A palletizing gripper lifts 50 kg paper bags with two forks that swing in from the sides. Each fork has seven fingers, and you design the finger.

Measure from the fork's pivot, with the fork shut. Two square bars hold the fingers from outside: their faces stand 22 mm outboard of the pivot, their middles 128 and 216 mm below it, and each is 20 mm high. The bag's side can come to 12 mm inboard of the pivot, and its underside hangs as low as 256 mm. The gripper's middle is 182 mm inboard, where the other fork's fingers arrive.

The fingers pass between conveyor rollers with gaps of 40 mm. From above, two press bars hold the bag down on the fingers with 120 N each. If a bag lies unevenly, four fingers carry its 490 N and this push, 183 N each. They must not tear paper. Cement and fertiliser dust settle on them. We use 14 per gripper, 4,200 a year.

A finger is an upright and a foot at a right angle, so one bent rod makes it, with no joint at the corner. At 4,200 a year a bending machine turns them out from straight lengths.

I take 14 mm rod. With 183 N at the very tip, 180 mm out, the bend sees 33 N m. That would be 122 MPa in a straight rod, and is 163 MPa on the inside of so tight a bend, still under the 190 MPa that stainless 304 bears without yielding. The tip sags about 1.9 mm, half of it from the upright. In a 40 mm gap it has 13 mm on each side.

The upright's axis is 15 mm outboard, so the rod touches both bars along its back, where it is welded. It reaches from 103 to 283 mm below the pivot. The foot's top is then at 276, 20 mm below the thickest bag. Its tip ends 17 mm short of the gripper's middle.

The bend has a radius of 21 mm on the axis. The ends have 2 mm chamfers, which spare the paper. Stainless 304 stands fertiliser, needs no paint that bags would rub off, and welds well.

The part in FreeCAD (millimetres):

```python
"""Tine."""

import FreeCAD as App
import Part
from FreeCAD import Vector

TINE_D = 14
TINE_BEND = 21
TINE_OUT = 15
TINE_ROOT = -103
TINE_HEEL = -283
TINE_TIP = -165
TINE_CHAMFER = 2


def make_tine():
    bend_x = TINE_OUT - TINE_BEND
    bend_z = TINE_HEEL + TINE_BEND

    shank = Part.makeCylinder(
        TINE_D / 2, TINE_ROOT - bend_z, Vector(TINE_OUT, 0, bend_z)
    )
    section = Part.Face(
        Part.Wire(Part.makeCircle(TINE_D / 2, Vector(TINE_OUT, 0, bend_z), Vector(0, 0, 1)))
    )
    bend = section.revolve(Vector(bend_x, 0, bend_z), Vector(0, 1, 0), 90)
    prong = Part.makeCylinder(
        TINE_D / 2, bend_x - TINE_TIP, Vector(bend_x, 0, TINE_HEEL), Vector(-1, 0, 0)
    )
    tine = shank.multiFuse([bend, prong]).removeSplitter()

    ends = [
        e
        for e in tine.Edges
        if abs(e.CenterOfMass.z - TINE_ROOT) < 0.01 or abs(e.CenterOfMass.x - TINE_TIP) < 0.01
    ]
    return tine.makeChamfer(TINE_CHAMFER, ends)


result = make_tine()
Part.show(result)
```
